A 3 kg camera ball turns on two fixed 20 mm trunnions, and each enters the ball through one of these parts. Distances run outwards along the tilt axis from the ball's centre. The part holds a 20 x 32 x 7 bearing from 75 mm and a 20 x 28 x 4 seal outside it. One copy also takes a motor stator, 50 mm across, from 56 to 70 mm, whose 46.8 mm windings stand out 4 mm at both ends; the other takes a 50 mm encoder reader. Cameras come within 47 mm of the centre, and the ball's side lies at 88 mm. A fixed 6 mm pin at radius 25 reaches in to 84 mm and must stop the tilt just beyond its 130° range, against 0.84 N m. An optical bench and two shell halves screw to its front and rear faces, 32 mm from the axis: M3 at 60 mm, 25 mm above and below the axis, and at 78 mm, 16 mm above. Outdoors; 80 a year.

The motor's rotor runs inside the stator with a small gap, so stator, bearing and seal must share one axis. I mill the hub from 6061-T6 and bore all their seats from the inner end in one set-up.

It is a block 64 mm square, from 51 to 88 mm. The bores step down: 50.05 mm for the stator, 48.4 mm as room for its windings, 31.98 mm to press the bearing, 28 mm for the seal and 23 mm round the trunnion. The first step is a shoulder that locates the stator at 70 mm.

The stop is an arc groove in the outer face, 6.6 mm wide and 4.5 mm deep. With the pin's play it allows about 135°, nearly 3° beyond each end of the range. The motor's peak presses the pin with only 0.84 / 0.025 = 34 N.

Front and rear faces have the same M3 threads, so one piece fits both sides of the ball. It is anodised black.

CAD program (CadQuery, mm):

```python
"""Tilt hub. z runs outward along the tilt axis from the ball's centre, y up."""

import math
import cadquery as cq

TILT_RANGE = (-20, 110)
PITCH = {2.5: 0.45, 3: 0.5, 4: 0.7, 5: 0.8, 6: 1, 8: 1.25, 10: 1.5}
BEARING_PRESS = 0.02
BALL_HALF = 88
HUB_W, HUB_IN = 64, 51
TILT_MOTOR, TILT_MOTOR_Z = (50, 14, 22, 35, 26, 1.6), 56
TILT_BEARING, TILT_BEARING_Z = (20, 32, 7, 23.8), 75  # 6804
TILT_SEAL = (20, 28, 4)
STOP_R = 25
STOP_SLOT = 6.6
STOP_DEPTH = 4.5
BENCH_SCREWS = [(x, z) for x in (-60, 60) for z in (-25, 25)]
SHELL_SCREW = (78, 16)


def facing(point, way):
    """A place whose z points along way."""
    return cq.Plane(origin=point, xDir=(0, 1, 0), normal=way).location


def polar(r, angle):
    a = math.radians(angle)
    return r * math.cos(a), r * math.sin(a)


def tapped(body, places, m, depth):
    """Blind tapped holes: the drill runs three pitches deeper than the thread."""
    core, floor = (m - PITCH[m]) / 2, depth + 3 * PITCH[m]
    hole = (
        cq.Workplane("XZ")
        .polyline([(0, 0), (m / 2, 0), (m / 2, -depth), (core, -depth), (core, -floor), (0, -floor - 0.36 * core)])
        .close()
        .revolve(360, (0, 0), (0, 1))
        .val()
    )
    for place in places:
        body = body.cut(cq.Workplane(obj=hole.moved(place)))
    return body


w, stack_end, seal_z = HUB_W / 2, TILT_MOTOR_Z + TILT_MOTOR[1], TILT_BEARING_Z + TILT_BEARING[2]
part = (
    cq.Workplane("XY", origin=(0, 0, HUB_IN))
    .rect(HUB_W, HUB_W)
    .extrude(BALL_HALF - HUB_IN)
    .edges("|Z")
    .fillet(3)
)
for d, to in (
    (TILT_MOTOR[0] + 0.05, stack_end),
    (48.4, TILT_BEARING_Z),
    (TILT_BEARING[1] - BEARING_PRESS, seal_z),
    (TILT_SEAL[1], seal_z + TILT_SEAL[2]),
    (23, BALL_HALF),
):
    part = part.cut(cq.Workplane("XY", origin=(0, 0, HUB_IN)).circle(d / 2).extrude(to - HUB_IN))

# the stop pin's groove ends a little beyond the range
start = 88 - TILT_RANGE[1]
end = start + TILT_RANGE[1] - TILT_RANGE[0] + 4
middle = (start + end) / 2
inner, outer = STOP_R - STOP_SLOT / 2, STOP_R + STOP_SLOT / 2
groove = (
    cq.Workplane("XY", origin=(0, 0, BALL_HALF))
    .moveTo(*polar(outer, start))
    .threePointArc(polar(outer, middle), polar(outer, end))
    .tangentArcPoint(polar(inner, end), relative=False)
    .threePointArc(polar(inner, middle), polar(inner, start))
    .tangentArcPoint(polar(outer, start), relative=False)
    .close()
    .extrude(-STOP_DEPTH)
)
part = part.cut(groove)
part = tapped(part, [facing((s * w, y, z), (s, 0, 0)) for s in (-1, 1) for z, y in BENCH_SCREWS[2:] + [SHELL_SCREW]], 3, 9)

result = part
```
